This shell carries a micro servo's motor, potentiometer and gear pin, between cover and cap. Datum: centre of the servo's base, X toward the motor, Z up; mm.
- Outline 23 × 12, seams at z = 5.6 and 17.
- Motor: 10 mm can, 8 mm flats facing X, boss 3 × 0.8; x = 6.35, face z = 16.
- Potentiometer: 9 mm, shaft 1.4, slot 1 × 0.6 toward −X; x = −5.25, face z = 16.
- Both enter from below.
- Pin: 1.1 mm, x = 0.75, foot z = 14.1. Axes within 0.03.
- Wheel on the pin: 9.64 mm, underside z = 17.2. Gear on the shaft: underside z = 18.45.
- Cover opening: 20.9 × 9.7, its corners filled by columns that reach 1.5 mm round each screw's axis.
- Cap's rim: rebates 0.45 deep, two 12.1 × 0.6 at x = −2, y = ±5.1 and one 0.6 × 5.1 at x = 10.7; slot for the lead 3.4 wide, open above, out to x = −12.5.
- Screws: 1.2 mm, x = ±10, y = ±4.4.
- Lead: three 1.1 mm wires leaving toward −X, tops at z = 5; grip them.
- Shaft's side load: 60 N at z = 22.3.
- 300,000 a year, humid air.

Three axes must stay within 0.03 mm in humid air, so one moulding in ABS, which swells little, holds them all.

A deck with its underside at z = 16 stops both cans. Under it they sit in 3 mm deep seats with 0.03 mm of room all round. Round their sides only crush ribs grip them, four per can, biting 0.06 mm. The motor's boss centres in a 3.03 mm hole, and a pointed key enters the potentiometer's slot.

About 3 mm of plastic stays between the seats. The pin's blind hole goes down into it, 3.05 mm deep and 0.012 mm tight.

The deck's top is recessed to z = 17 under the wheel. A boss round the potentiometer's shaft rises to z = 18.4, which shortens the shaft's free length under the side load. It is cut away where the wheel passes.

The deck's raised parts enter the cover with 0.05 mm of play a side. At the lead's end a bar with a 0.25 mm rib pinches the wires.

The model, in CadQuery:

```python
"""Middle case."""

import math
import cadquery as cq

CASE_L, CASE_W = 23, 12
CAP_Z = 5.6
TAB_Z = 17
DRAFT = 0.5
SLOPE = math.tan(math.radians(DRAFT))
BODY_R = 1
SPOUT_OUT = 1
ROOM_L = 20.9
ROOM_W = 9.7
ROOM_R = 0.8
INSIDE_R = 0.3
SCREW_X = 10
SCREW_Y = 4.4
SCREW_CLEAR, SCREW_PILOT = 1.3, 1
LIP_X, LIP_T, LIP_H, LIP_L, LIP_END, LIP_PLAY = -2, 0.5, 0.4, 12, 5, 0.05
DECK_Z, DECK_T, DECK_CORNER, DECK_BREAK, SEAT_DEPTH = 17.5, 1.5, 3.1, 4.6, 3
GAP = 0.12
CORING, CORING_R = [(-0.8, 4.15), (0.7, 2.3), (0.7, 4.15)], 0.5  # pockets between the two seats
LEAD_IN, PLAY, FLOAT = 0.3, 0.1, 0.05  # chamfer, loose fit and end float
PILOT_PLAY = 0.03
SHAFT_GRIP = 0.012
RIB_R, RIB_BITE, RIB_NOSE, MOTOR_RIB_L, MOTOR_RIB_ANGLE = 0.25, 0.06, 0.6, 7, 70  # crush ribs, which alone touch the cans
SEAT_PLAY, FUNNEL_D, KEY_NOSE = 0.06, 3, 1  # room round the cans, the funnel for the potentiometer's shaft, the point of its key
UNDER_DECK = DECK_Z - DECK_T
SEAT_Z = UNDER_DECK - SEAT_DEPTH
WHEEL_1_TIP_D = 9.56
SWOLLEN_1_D = WHEEL_1_TIP_D + 0.08  # the first wheel once it has taken up water
CENTRES, MOTOR_CENTRES = 6, 5.6  # from the output to the gear pin, and on to the motor
GEAR_1_Z = 17.2
GEAR_2_Z = 18.45
PIN_D = 1.1
PIN_Z = 14.1
THRUST_D = 2.8
SHAFT_BOSS_D = 3.2
OUTPUT_X = -5.25
PIN_X = OUTPUT_X + CENTRES
MOTOR_X = PIN_X + MOTOR_CENTRES
MOTOR_D = 10
MOTOR_FLATS = 8
MOTOR_BOSS_D = 3
MOTOR_ROOM = MOTOR_D + 2 * PLAY
POT_D = 9
POT_SHAFT_D = 1.4
POT_KEY_W, POT_KEY_DEPTH = 1, 0.6
BOARD_T = 0.8
BOARD_Z = 3.1
BOARD_TOP = BOARD_Z + BOARD_T
WIRE_D = 1.1
PINCH, PINCH_L = 0.25, 0.6  # the rib that grips the lead
WIRE_Z = BOARD_TOP + WIRE_D / 2
ON_BASE = (True, True, False)
FROM_X = (False, True, False)
SCREW_PLACES = [(x * SCREW_X, y * SCREW_Y) for x in (-1, 1) for y in (-1, 1)]


def level(z, x=0):
    return cq.Workplane("XY", origin=(x, 0, z))


def under(z, x):
    """A workplane that looks down, for holes that are made from below."""
    return cq.Workplane(cq.Plane((x, 0, z), (1, 0, 0), (0, 0, -1)))


def polar(r, degrees):
    return r * math.cos(math.radians(degrees)), r * math.sin(math.radians(degrees))


def flatted(d, flats):
    """The motor's section."""
    return cq.Sketch().circle(d / 2).rect(flats, d + 1, mode="i")


def drafted(length, width, radius, start, end):
    """A round-cornered block that has these sizes at height start, and narrows by the draft toward end."""
    inset = abs(end - start) * SLOPE
    first = cq.Sketch().rect(length, width).vertices().fillet(radius)
    last = cq.Sketch().rect(length - 2 * inset, width - 2 * inset).vertices().fillet(radius - inset)
    return level(start).placeSketch(first, last.moved(cq.Location((0, 0, end - start)))).loft(ruled=True)


def room(mouth, end):
    """The inside of the middle case from its mouth to its closed end, with its walls hollowed for the motor."""
    less = 2 * abs(end - mouth) * SLOPE
    flats = ROOM_L - 2 * MOTOR_X
    first = flatted(MOTOR_ROOM, flats)
    last = flatted(MOTOR_ROOM - less, flats - less)
    hollow = level(mouth, MOTOR_X).placeSketch(first, last.moved(cq.Location((0, 0, end - mouth)))).loft(ruled=True)
    return drafted(ROOM_L, ROOM_W, ROOM_R, mouth, end).union(hollow).faces(">Z").edges().fillet(INSIDE_R)


def crush_rib(length):
    """Hangs from z = 0 and ends in a point."""
    return (
        cq.Workplane("XZ")
        .polyline([(0, 0), (0, -length), (RIB_R, RIB_NOSE - length), (RIB_R, 0)])
        .close()
        .revolve(360, (0, 0, 0), (0, 1, 0))
        .val()
    )


# The deck stands proud and locates the top cover; the first wheel lies sunk in it
wheel_room = level(TAB_Z, PIN_X).circle(SWOLLEN_1_D / 2 + GAP).extrude(GEAR_2_Z - TAB_Z)
deck = (
    level(TAB_Z)
    .rect(ROOM_L - 2 * LIP_PLAY, ROOM_W - 2 * LIP_PLAY)
    .extrude(DECK_Z - TAB_Z)
    .edges("|Z")
    .chamfer(DECK_CORNER)
    .cut(wheel_room)
    .cut(level(TAB_Z, PIN_X).rect(DECK_BREAK, CASE_W).extrude(DECK_Z - TAB_Z))
)
shaft_boss = level(TAB_Z, OUTPUT_X).circle(SHAFT_BOSS_D / 2).extrude(GEAR_2_Z - FLOAT - TAB_Z).cut(wheel_room)
case = (
    drafted(CASE_L, CASE_W, BODY_R, CAP_Z, TAB_Z)
    .union(deck)
    .faces(">Z")
    .edges()
    .chamfer(LEAD_IN / 2)
    .union(level(TAB_Z, PIN_X).circle(THRUST_D / 2).extrude(GEAR_1_Z - FLOAT - TAB_Z))
    .union(shaft_boss)
)

# Seats of motor and potentiometer under the deck, clear of both cans
seats = (
    level(SEAT_Z, OUTPUT_X)
    .circle((POT_D + SEAT_PLAY) / 2)
    .extrude(SEAT_DEPTH)
    .union(
        level(SEAT_Z, MOTOR_X)
        .placeSketch(flatted(MOTOR_D + 2 * LEAD_IN, MOTOR_FLATS + 2 * LEAD_IN))
        .extrude(2 * LEAD_IN, taper=35)
    )
)
to_screw = cq.Vector(SCREW_X - MOTOR_X, SCREW_Y, 0)
screw_angle = math.degrees(math.atan2(to_screw.y, to_screw.x))
for side in (-1, 1):
    seats = seats.union(
        cq.Workplane("XY")
        .box(to_screw.Length, SCREW_PILOT, SEAT_DEPTH, centered=FROM_X)
        .rotate((0, 0, 0), (0, 0, 1), side * screw_angle)
        .translate((MOTOR_X, 0, SEAT_Z))
    )
pot_lead_in = cq.Solid.makeCone(POT_D / 2 + LEAD_IN, POT_D / 2 - LEAD_IN, 2 * LEAD_IN, cq.Vector(OUTPUT_X, 0, SEAT_Z))
coring_wires = [
    cq.Wire.makePolygon([cq.Vector(x, y, z) for x, y in CORING], close=True).offset2D(CORING_R - less)[0]
    for z, less in ((SEAT_Z, 0), (UNDER_DECK, 2 * SEAT_DEPTH * SLOPE))
]
coring = cq.Workplane(obj=cq.Solid.makeLoft(coring_wires, True)).faces(">Z").edges().fillet(INSIDE_R)
motor_seat = (
    level(SEAT_Z, MOTOR_X)
    .placeSketch(flatted(MOTOR_D + SEAT_PLAY, MOTOR_FLATS + SEAT_PLAY))
    .extrude(SEAT_DEPTH)
    .faces(">Z")
    .edges()
    .fillet(INSIDE_R)
)
seats = (
    seats.union(cq.Workplane(obj=pot_lead_in))
    .union(coring)
    .union(coring.mirror("XZ"))
    .union(cq.Workplane("XY").box(CASE_L, CASE_W, SEAT_Z, centered=ON_BASE))
    .intersect(room(CAP_Z, UNDER_DECK))
    .union(motor_seat)
)
case = case.cut(seats)

# Crush ribs, and the potentiometer's key, whose point leads the seat
x, y = polar(MOTOR_D / 2 - RIB_BITE + RIB_R, MOTOR_RIB_ANGLE)
motor_rib = crush_rib(MOTOR_RIB_L)
pot_rib = crush_rib(SEAT_DEPTH - LEAD_IN)
motor_ribs = level(UNDER_DECK, MOTOR_X).rarray(2 * x, 2 * y, 2, 2).eachpoint(lambda loc: motor_rib.moved(loc), True)
pot_ribs = (
    level(UNDER_DECK, OUTPUT_X)
    .polarArray(POT_D / 2 - RIB_BITE + RIB_R, 45, 360, 4)
    .eachpoint(lambda loc: pot_rib.moved(loc), True)
)
key = ROOM_L / 2 + OUTPUT_X - POT_D / 2 + POT_KEY_DEPTH - FLOAT
pot_key = (
    level(UNDER_DECK, -ROOM_L / 2)
    .rect(key, POT_KEY_W - PLAY, centered=(False, True))
    .workplane(offset=-SEAT_DEPTH)
    .rect(key, POT_KEY_W - PLAY, centered=(False, True))
    .workplane(offset=-KEY_NOSE)
    .rect(key - LEAD_IN, LEAD_IN, centered=(False, True))
    .loft(ruled=True)
)
case = case.union(motor_ribs).union(pot_ribs).union(pot_key)

# Pilot for the motor's boss, funnel and bearing for the potentiometer's shaft, the pin's hole and the screw ways
screw_way = cq.Solid.makeCone(SCREW_CLEAR / 2 + (TAB_Z - CAP_Z) * SLOPE, SCREW_CLEAR / 2, TAB_Z - CAP_Z)
case = (
    case.copyWorkplane(under(UNDER_DECK, MOTOR_X))
    .cskHole(MOTOR_BOSS_D + PILOT_PLAY, MOTOR_BOSS_D + 2 * LEAD_IN, 90, DECK_T)
    .copyWorkplane(under(UNDER_DECK, OUTPUT_X))
    .cskHole(POT_SHAFT_D + PILOT_PLAY, FUNNEL_D, 90, GEAR_2_Z - UNDER_DECK)
    .copyWorkplane(level(GEAR_1_Z - FLOAT, PIN_X))
    .cskHole(PIN_D - SHAFT_GRIP, PIN_D + LEAD_IN, 60, GEAR_1_Z - FLOAT - PIN_Z)
    .cut(level(CAP_Z).pushPoints(SCREW_PLACES).eachpoint(lambda loc: screw_way.moved(loc), True))
)

# Tongues into the cap, and the bar that closes the spout on the lead
side_lips = level(CAP_Z, LIP_X).rarray(1, ROOM_W + LIP_T, 1, 2).rect(LIP_L, LIP_T).extrude(-LIP_H, taper=4 * DRAFT)
end_lip = level(CAP_Z, (ROOM_L + LIP_T) / 2).rect(LIP_T, LIP_END).extrude(-LIP_H, taper=4 * DRAFT)
wire_top = WIRE_Z + WIRE_D / 2
bar_l = (CASE_L - ROOM_L) / 2 + SPOUT_OUT
bar = level(wire_top, -ROOM_L / 2 - bar_l).box(bar_l, 3 * WIRE_D, CAP_Z - wire_top, centered=FROM_X)
pinch = level(wire_top - PINCH, -ROOM_L / 2 - PINCH_L).box(PINCH_L, 3 * WIRE_D, PINCH, centered=FROM_X)
case = case.union(side_lips).union(end_lip).union(bar).union(pinch)

result = case
```
